Each drawer of a filing cabinet carries a striker on its right side wall that works a lifting lock bar. The datum is the striker's top front corner line with the drawer shut; the drawer travels 550 mm forward. On the lower drawer the striker must push up a follower with a 30° slope and hold it up for the whole stroke. The follower's flat foot lies 7.6 to 10.1 mm ahead of the datum and, at rest, 8 mm below it. Its front also slopes at 30°, for putting the drawer back in. A lock tooth waits 2 mm ahead, at rest 13.5 mm below the datum on the upper drawer, and takes 200 N. Tooth and follower reach to 1.65 mm from the wall; other parts begin 7.6 mm from it. The wall, 0.6 mm thick, has 4.5 mm holes 20, 270 and 520 mm back and 6 mm down. 40,000 a year.

A stock flat bar, 12 × 6 mm, fits the room. It clears the resting tooth by 1.5 mm and the parts beside it by 1.6 mm, and it overlaps tooth and follower by 6 − 1.65 = 4.35 mm. The material is S235, sawn, drilled, tapped and zinc plated, because its top slides under the follower at each opening.

The length is 560 mm. With the drawer right out, the tail is still 10 mm behind the datum, so the follower's foot rests on the flat top.

Both ends are ground to a 30° bevel, 4 mm deep and 6.9 mm long. The front one meets the follower's slope face to face; the rear one lifts it when the drawer is put back. Below the bevel, 8 mm of square end is left for the tooth.

Three M4 threads go right through, so screws from inside the drawer hold the bar and the thin wall needs no thread.

The model, in CadQuery:

```python
"""Actuating rail."""

from math import radians, tan
import cadquery as cq

RAIL_W = 6
RAIL_H = 12
RAIL_L = 560
BEVEL = 4
RAIL_SCREWS = [20, 270, 520]
SCREW_D = 4
RAMP = 30

run = BEVEL / tan(radians(RAMP))
rail = (
    cq.Workplane("YZ")
    .polyline([
        (0, -RAIL_H),
        (RAIL_L, -RAIL_H),
        (RAIL_L, -BEVEL),
        (RAIL_L - run, 0),
        (run, 0),
        (0, -BEVEL),
    ])
    .close()
    .pushPoints([(y, -RAIL_H / 2) for y in RAIL_SCREWS])
    .circle(SCREW_D / 2)
    .extrude(RAIL_W)
)

result = rail
```
